- Job: four of these hold the front grille of a benchtop chiller. Each ball snaps into a spring catch, so the user can pull the grille off every month without tools.
- Datum: the seat on the grille's inner side; z runs towards the catch.
- Grille: an M4 thread stands 5.6 mm out of the seat. Nuts beside it take a 7 mm spanner.
- Catch: two spring legs, 4.8 mm apart at their waist at z = 12.6 mm. Behind the waist they spread by about 18° each, to a root at z = 23.2 mm. When shut, they must draw the grille inwards.
- Load: each leg presses with about 13 N at release. The grille may need 80 N at most, so 20 N a stud.
- Surroundings: dust and spilt coolant.
- Quantity: 6,000 a year.

The catch sets the outer shape. A 7 mm ball spreads each leg by (7 - 4.8) / 2 = 1.1 mm. With 0.5 for slope and friction, release takes 2 x 13 x 0.5 = 13 N, under the 20 N allowed. The ball's centre lies at 15.4 mm, 2.8 mm past the waist, so the sloping legs keep pushing it inwards and hold the grille shut.

The 5 mm neck stands between the legs. At 20 N it carries only 20 / 19.6 = 1 MPa.

I turn it from 7 mm hexagon bar in free-cutting steel. The ball uses the bar's full width across flats, and the hexagon left at the base takes the same spanner as the nuts. The M4 thread is 6.8 mm deep for a 5.6 mm stud, so the base seats before the thread runs out. The hexagon is 9 mm long and holds the whole blind hole, drill point included, with 1.5 mm of wall at the flats. Zinc plating protects it against spilt coolant.

CAD program (CadQuery, mm):

```python
"""Ball stud."""

import math

import cadquery as cq

BALL_D, BALL_NECK, BALL_HEX, BALL_BASE, BALL_TAP, BALL_Z = 7, 5, 7, 9, 6.8, 15.4


def turned(*points):
    """A body of revolution about z, from (radius, z) corners."""
    return cq.Workplane("XZ").polyline(points).close().revolve(360, (0, 0, 0), (0, 1, 0))


stud = (
    cq.Workplane("XY")
    .polygon(6, BALL_HEX / math.cos(math.pi / 6))
    .extrude(BALL_BASE)
    .union(cq.Workplane("XY").circle(BALL_NECK / 2).extrude(BALL_Z))
    .union(cq.Workplane("XY", origin=(0, 0, BALL_Z)).sphere(BALL_D / 2))
    .cut(turned((0, 0), (2, 0), (2, BALL_TAP), (1.65, BALL_TAP), (1.65, BALL_TAP + 1.2), (0, BALL_TAP + 2.2)))  # M4
)

result = stud
```
